This is the sliding contact of a variable transformer. Sixteen go into a machine, 960 a year, and each carries 17.5 A while it moves across the turns of a winding.

The turns are copper strip 2.24 mm thick, standing on edge in a flat track. They are 2.67 mm apart at radius 122 mm and 3.38 mm at 154 mm. Neighbouring turns differ by up to 1.05 V. The contact may bridge two turns but never three, and must never lose touch.

Heights are from the track. Two brushes share a guide pocket, 32.2 mm along the radius and 6.4 mm across, from height 10.8 to 27.8. A spring finger presses on each with 8 N. Over the brush's centre its underside is at height 40.5 and slopes 10° across the pocket's short side, rising to 17° after the 4 mm of wear we allow. The finger is slotted for a copper rope, 2.5 mm thick, which is set in the brush with conductive cement and takes the current away.

While the brush bridges two turns, up to 1.05 V drives a current through it. Graphite has enough resistance to limit that current, and it slides dry. The shape is milled.

The tip is a tongue 3 mm wide. It would touch three turns from 2 × 2.67 − 2.24 = 3.1 mm, and the widest gap between turns is 3.38 − 2.24 = 1.1 mm, so it always rests on copper. Its sides are parallel for 5.5 mm, so the width holds through 4 mm of wear. At 16 × 3 mm it carries 36 A/cm².

Above the tongue the section widens to 16 × 6.3 mm, reached at 10 mm, just below the guide. A 6 mm radius eases the root.

The head is crowned to a 6 mm radius. As the finger tilts from 10 to 17°, it bears at most 1.8 mm from the middle; on a flat head it would bear on the edge. A hole of 3.5 × 10 mm leaves 0.5 mm of cement round the rope.

The part in FreeCAD (millimetres):

```python
"""Brush. The tip is a parallel tongue, which keeps its width as it wears; the shunt is cemented into the crowned head."""

import math

import FreeCAD as App
import Part
from FreeCAD import Vector

PAD_T = 3
SEAT_Z = 18.5
CORE_H = 45
WIRE = (2.24, 4.5)
FORM_FLOOR = 4
TRACK_RISE = WIRE[1] + 1
TRACK_STOCK = 0.3  # ground off the turns and their resin bed
COIL_H = CORE_H + 2 * (FORM_FLOOR + TRACK_RISE + WIRE[1])
COIL_Z = SEAT_Z + PAD_T + COIL_H / 2
TRACK_Z = COIL_Z + COIL_H / 2 - TRACK_STOCK
RADIATOR_Z = 122
RADIATOR_T = 6
LEAF_PAD = 12
BRUSH_W = 16
BRUSH_T = 6.3
BRUSH_TIP, BRUSH_NECK, BRUSH_ROOT = 3, (7, 10), 6  # the tongue is narrower than one turn and two gaps, so that it never bridges three turns
BRUSH_CROWN = 6  # the spring bears near the middle of the head as the brush wears
SHUNT_HOLE = 3.5
SHUNT_SUNK = 10
LEAF_ANGLE = 10
LEAF_BEND_Y = -30
LEAF_Z = RADIATOR_T + LEAF_PAD
LEAF_SLOPE = math.tan(math.radians(LEAF_ANGLE))
BRUSH_TOP = LEAF_Z + LEAF_BEND_Y * LEAF_SLOPE - BRUSH_CROWN * (math.hypot(1, LEAF_SLOPE) - 1)

y, tip, (low, high), top = BRUSH_T / 2, BRUSH_TIP / 2, BRUSH_NECK, RADIATOR_Z + BRUSH_TOP - TRACK_Z
shoulder = top - BRUSH_CROWN + math.sqrt(BRUSH_CROWN ** 2 - y ** 2)

x = -BRUSH_W / 2
outline = Part.makePolygon([Vector(x, *p) for p in (
    (-y, shoulder), (-y, high), (-tip, low), (-tip, 0), (tip, 0), (tip, low), (y, high), (y, shoulder))])
crown = Part.Arc(Vector(x, y, shoulder), Vector(x, 0, top), Vector(x, -y, shoulder)).toShape()
section = Part.Face(Part.Wire(outline.Edges + [crown]))
brush = section.extrude(Vector(BRUSH_W, 0, 0))

roots = [e for e in brush.Edges if abs(e.CenterOfMass.z - low) < 1e-4]
brush = brush.makeFillet(BRUSH_ROOT, roots)
brush = brush.cut(Part.makeCylinder(SHUNT_HOLE / 2, SHUNT_SUNK, Vector(0, 0, top - SHUNT_SUNK)))

result = brush
Part.show(result)
```
